One end of a robot's balancing cylinder swings on a bearing on a fixed pin. A cap must hold the bearing on the pin and keep dirt off it.

Datum: the bearing's outer face, Z away from the pin's root; mm.

- Bearing inner ring: 50 bore, 59.6 outside. The outer ring turns with the cylinder. The bearing has its own seals.
- Pin: 50 across, ends 0.1 below the datum.
- Two M10 screws run through the pin, on a 26 circle, each tightened to 40 kN.
- A circlip in the cylinder's eye, 70 inside, reaches Z 2.6.
- The eye's bore is 80 up to Z 7, then 94 up to Z 20. It swings through 27°.
- Weld spatter and water spray.
- 1,500 a year.

All 80 kN of the screws goes through the cap into the bearing's inner ring. A boss of 58 mm bears on it, just inside the ring's 59.6 mm, so it never touches what swings. The corner of the ring's bore is rounded by about 1 mm, as is usual at this size, and the boss has a chamfer. So the contact ring runs from 52 to 57 mm and has 428 mm²: 80,000 / 428 = 187 MPa, which C45 takes.

The cap is turned from bar, in one piece and 18 mm thick. The boss is 10 mm high and passes the circlip with 6 mm of room all round.

Above it a rim of 90 mm, 8 mm thick, fills the mouth of the eye. It leaves 2 mm at its edge and 3 mm beneath, enough for the swing but a narrow way in for spatter. Water can pass this gap, and is left to the bearing's own seals. Two 11 mm holes take the screws. The cap is blackened.

CAD program (CadQuery, mm):

```python
"""Pivot cap. The bearing's outer face, from which the brief measures, lies at Z 20 here."""

import cadquery as cq

CLEARANCE = 11  # ISO 273, for M10
PIVOT_BOLTS = [(0, 13), (0, -13)]
START, SHOULDER, END = 20, 30, 38  # along Z

spigot = (
    cq.Workplane("XY", origin=(0, 0, START))
    .circle(58 / 2)
    .extrude(SHOULDER - START)
    .faces("<Z")
    .edges()
    .chamfer(0.5)
)

flange = (
    cq.Workplane("XY", origin=(0, 0, SHOULDER))
    .circle(90 / 2)
    .extrude(END - SHOULDER)
    .edges("%CIRCLE")
    .chamfer(1)
)

result = (
    flange.union(spigot)
    .faces(">Z")
    .workplane(origin=(0, 0, END))
    .pushPoints(PIVOT_BOLTS)
    .hole(CLEARANCE)
)
```
